- Lets the user raise a hot coffee pot's lid with two fingers.
- Seat: the lid's flat peak, 14.5 mm across its rounded corners; heights are from there.
- A 3.9 x 13 mm tapping screw comes up through a 4.2 mm hole in the lid, which is 2.2 mm thick there.
- Steam at about 100 °C lies under the lid, so the part must stay cool enough for bare fingers.
- Load: the lid's weight, under 1 N, plus knocks.
- Room above: 19.5 mm, within the pot's height of 241 mm.
- Fingers are often wet.
- One per pot, 200,000 a year.

Bakelite keeps the heat from the fingers and holds a tapping screw. It is compression moulded and parted at the edge of the dome, the widest place.

The knob has eight sides and widens from 14 mm across corners at the foot to 19.2 mm at a height of 17. Wet fingers therefore pull against a slope. A low dome brings it to 19.2 mm high.

The screw enters by 10.8 mm, so the pilot hole is 12 mm deep and does not bottom. It starts at 3.5 mm and tapers slightly for the mould's pin. Thermoset cracks if a thread is forced into it, so the pilot is wide and has a conical lead-in, about 1 mm deep. Over 7 mm of solid material remains above the hole. Surface temperature after a brew is still to be tested.

The model, in FreeCAD:

```python
"""Knob."""

from math import cos, pi, radians, sin, tan

import FreeCAD as App
import Part
from FreeCAD import Vector

SCREW_HOLE = 4.2
KNOB_SIDES = 8
KNOB = [(7, 0), (9.6, 17)]  # (radius to the edges, height)
KNOB_DOME = [KNOB[1], (5.5, 18.5), (1, 19.2)]
KNOB_PILOT = 3.5
KNOB_PILOT_L = 12
KNOB_LEAD = 1.3


def corners(radius, z):
    """Corners of the knob's section at height z, the first one repeated at the end."""
    angles = [2 * pi * i / KNOB_SIDES for i in range(KNOB_SIDES)]
    points = [Vector(radius * cos(a), radius * sin(a), z) for a in angles]
    return points + points[:1]


sections = [Part.makePolygon(corners(radius, z)) for radius, z in KNOB_DOME]
dome = Part.makeLoft(sections, True, False, False, 8)

# The grip has flat sides and narrows downwards
bottom, top = [corners(radius, z) for radius, z in KNOB]
faces = [Part.Face(Part.makePolygon(bottom[::-1])), Part.Face(Part.makePolygon(top))]
for i in range(KNOB_SIDES):
    side = [bottom[i], bottom[i + 1], top[i + 1], top[i], bottom[i]]
    faces.append(Part.Face(Part.makePolygon(side)))
grip = Part.Solid(Part.Shell(faces))

pilot = Part.makeCone(
    KNOB_PILOT / 2, KNOB_PILOT / 2 - KNOB_PILOT_L * tan(radians(0.6)), KNOB_PILOT_L
)
lead = Part.makeCone(SCREW_HOLE / 2, KNOB_PILOT / 2 - 0.1, KNOB_LEAD)

knob = grip.fuse(dome).cut(pilot).cut(lead)

result = knob
Part.show(result)
```
